This part hangs from the lid of a bench centrifuge and is caught by the lock. The lid may be pulled up with 100 N.

Take all positions in mm with the lid shut, from the middle of the latch nose's underside. The nose is 2.5 mm thick fore and aft and 3.8 mm high. It comes from the right and reaches 2.6 mm past the part's right face.

- Lock mouth: 2.8 mm wide, floor 5.6 mm below. Stay 0.5 mm off the floor.
- Lid switch: lever 3.6 mm wide, centred 7.5 behind. The part's lower edge holds it down at 5 below; it switches 0.8 mm higher.
- Housing slot: 5 mm wide, 16.5 ahead to 11.5 behind, in a wall that climbs from 9 up at the rear to about 35 up at the front.
- Lid lining: slot 4 mm wide, 11 ahead to 13 behind, in a wall that climbs from 31 up at the rear to about 46 up at the front.
- Lid: two bosses for 2.9 mm tapping screws, faces 45 mm up, 10 left and 7.5 behind, 19 left and 12.5 behind.
- Lid hinge: 133.5 behind, 48 up.

Spills reach it, and hands pass it when the lid is open. 3,000 a year.

A flat blade fits the narrow slots, and one fold at its top makes the flange for the screws. So it's laser-cut from 2 mm stainless 304 and bent once. Spills won't rust it, and tumbling rounds its edges.

The blade has 0.4 mm on each side in the lock's mouth, and its 7.6 mm eye leaves the nose 2.5 mm fore and aft. The bar under the eye is 5 mm high and ends 0.6 mm above the mouth's floor. As a beam it sees 100 x 7.6 / 4 = 190 N mm, or 23 MPa. Its lower edge runs back to 9 mm behind, over the switch's lever.

The flange works harder, because the pull lies 10 mm to the side of the nearer screw. That gives 1,000 N mm on 9.8 mm of width beside the hole, about 150 MPa, still below the yield of 304.

The swinging lid brings the tip in about 9 mm further forward, so the front edge slopes back toward it.

The model, in build123d:

```python
"""Hook. x runs to the rear, y up and z to the right; the middle of the latch nose's underside is at (-51.5, 74, 1)."""

from math import radians
from build123d import *

STEEL_T = 2
HOOK_X, HOOK_TIP, HOOK_EYE, HOOK_TOP, HOOK_SCREWS = 59, 69, 74, 119, [(50, -44), (41, -39)]
EYE_W = 7.6
PAWL_Y = -51.5
CUT = Mode.SUBTRACT


def k_factor(t, r):
    return 0.38 if r <= t else 0.43 if r <= 3 * t else 0.5


def bend_zone(t, r, angle=90):
    return radians(abs(angle)) * (r + k_factor(t, r) * t)


def folded(t, flat, bends, r=None):
    """A sheet piece from its flat, on z = 0 to t. bends: (from, to, angle); each folds up what lies to its left, round a radius of r or t."""
    flaps, r = [], r or t
    for a, b, angle in bends:
        way, zone = (Vector(b) - Vector(a)).normalized(), bend_zone(t, r, angle)
        line = Plane(Vector(a) - way * 0.1, way, (0, 0, 1))
        strip = line * Rectangle((Vector(b) - Vector(a)).length + 0.2, zone, align=(Align.MIN, Align.CENTER))
        root = line.from_local_coords((0, -zone / 2, t + r if angle > 0 else -r))
        neck, parts = (flat & strip).faces()[0], (flat - strip).faces()
        flap = min(parts, key=lambda f: f.distance_to((Vector(a) + Vector(b)) / 2 + line.y_dir * (zone / 2 + 0.2)))
        flat = Sketch([f for f in parts if f is not flap])
        edge = min(neck.edges(), key=lambda e: line.to_local_coords(e.center()).Y)
        axis = Axis(root, way if angle > 0 else -way)
        flaps += [Solid.revolve(Face.extrude(edge, (0, 0, t)), abs(angle), axis), extrude(flap, t, dir=(0, 0, 1)).translate(-line.y_dir * zone).rotate(axis, abs(angle))]
    with BuildPart() as sheet:
        extrude(flat, t, dir=(0, 0, 1))
        add(flaps)
    return sheet.part


def holed(corners, holes=(), windows=(), radius=0.8):
    """A flat from its corners, round holes (x, y, d) and windows (x0, y0, x1, y1)."""
    with BuildSketch() as flat:
        Polygon(*corners, align=None)
        for x0, y0, x1, y1 in windows:
            with Locations(((x0 + x1) / 2, (y0 + y1) / 2)):
                Rectangle(x1 - x0, y1 - y0, mode=CUT)
        fillet(flat.vertices(), radius)
        for x, y, d in holes:
            with Locations((x, y)):
                Circle(d / 2, mode=CUT)
    return flat.sketch


def line_of(outside, t, r=None):
    """A square bend: its line in the flat, and a flap's place in the flat less its distance from the bend's outer face."""
    zone, corner = bend_zone(t, r or t), t + (r or t)
    return outside - corner + zone / 2, outside - 2 * corner + zone


def hook_sheet():
    """Flat in x and y; the flange folds toward -z, to the left. HOOK_X and the screws' first numbers count to the right from the machine's middle."""
    bend, shift = line_of(HOOK_TOP, STEEL_T)
    rear, front, end = -42.5, -62, shift + HOOK_X + STEEL_T - 36
    left, right = HOOK_SCREWS[0][1] - 4, HOOK_SCREWS[1][1] + 4
    corners = [(rear, HOOK_TIP), (rear, 108), (right, 113.5), (right, end), (left, end), (left, 112), (front, 104), (front, 93), (front + 4, HOOK_EYE), (front + 6.5, HOOK_TIP)]
    holes = [(y, shift + HOOK_X + STEEL_T - x, 3.2) for x, y in HOOK_SCREWS]
    return holed(corners, holes, [(PAWL_Y - EYE_W / 2, HOOK_EYE, PAWL_Y + EYE_W / 2, HOOK_EYE + 7.5)]), [((left, bend), (right, bend), -90)]


result = folded(STEEL_T, *hook_sheet())
```
